The head of an M4 socket screw, 7 mm in diameter and 4 mm high, hangs from a ring magnet on a driver bit. Left alone, it slides sideways on the magnet and the bit misses. Design the piece that centres it.

Zero is the magnet's lower face, where the head lies. Above it come the magnet, 8 mm in diameter and 4 mm long, and then a holder's spigot of 8.17 mm, another 4 mm long, which ends at an 11 mm shoulder. The magnet is brittle and must not be able to fall out. When the screw is tight, your piece still turns and must not touch the work. It works in recesses 13 mm wide, and a guard with a 12.5 mm bore slides over it. 400 a year.

The head needs a close guide, but part of it must stay outside, or the rim would scrape the work. I cover 3 mm of its 4 mm, which leaves 1 mm clear.

The mouth is 7.3 mm, 0.15 mm a side around the head, with a 0.6 mm bevel to catch screws that arrive off centre. Above it the bore widens to 8.2 mm for magnet and spigot. The step between the two shuts the magnet in, even if its bond fails. The seat itself slips over the spigot with 0.03 mm of play and is bonded there with retaining compound. The step lies 0.1 mm below the magnet, so the seat closes on the holder's shoulder and not on the brittle ring.

The outside is 11 mm, flush with the holder and 1 mm a side clear in the recess. Between the bevelled ends the walls are 1.4 mm or more. I turn it from 303 stainless: it wears less than aluminium under screw heads and hardly draws the magnet's field away from them.

The part in FreeCAD (millimetres):

```python
"""Screw seat. Centres the screw's head, and shuts the magnet in.

z = 0 is the seat's lower rim, 3 mm below the magnet's lower face; z points up to the holder.
"""

import FreeCAD as App
import Part
from FreeCAD import Vector

LEAD_IN = 0.4
GAP = 0.1
HOLDER_D = 11
HOLDER_SPIGOT = 4
RING_MAGNET = (8, 4.6, 4)
SEAT_BORE = 8.2
SEAT_MOUTH = 7.3
SEAT_DEPTH = 3
SEAT_L = SEAT_DEPTH + RING_MAGNET[2] + HOLDER_SPIGOT


def section(corners):
    """The half section (r, z) of a turned piece."""
    points = [Vector(u, 0, v) for u, v in corners]
    return Part.Face(Part.makePolygon(points + points[:1]))


def seat_inside():
    bore, mouth, step = SEAT_BORE / 2, SEAT_MOUTH / 2, SEAT_DEPTH - GAP
    return [(bore + 0.3, SEAT_L), (bore, SEAT_L - 0.3), (bore, step), (mouth, step), (mouth, 0.6), (mouth + 0.6, 0)]


r = HOLDER_D / 2
seat = section([*seat_inside(), (r - LEAD_IN, 0), (r, LEAD_IN), (r, SEAT_L)]).revolve(
    Vector(0, 0, 0), Vector(0, 0, 1), 360
)

result = seat
Part.show(result)
```
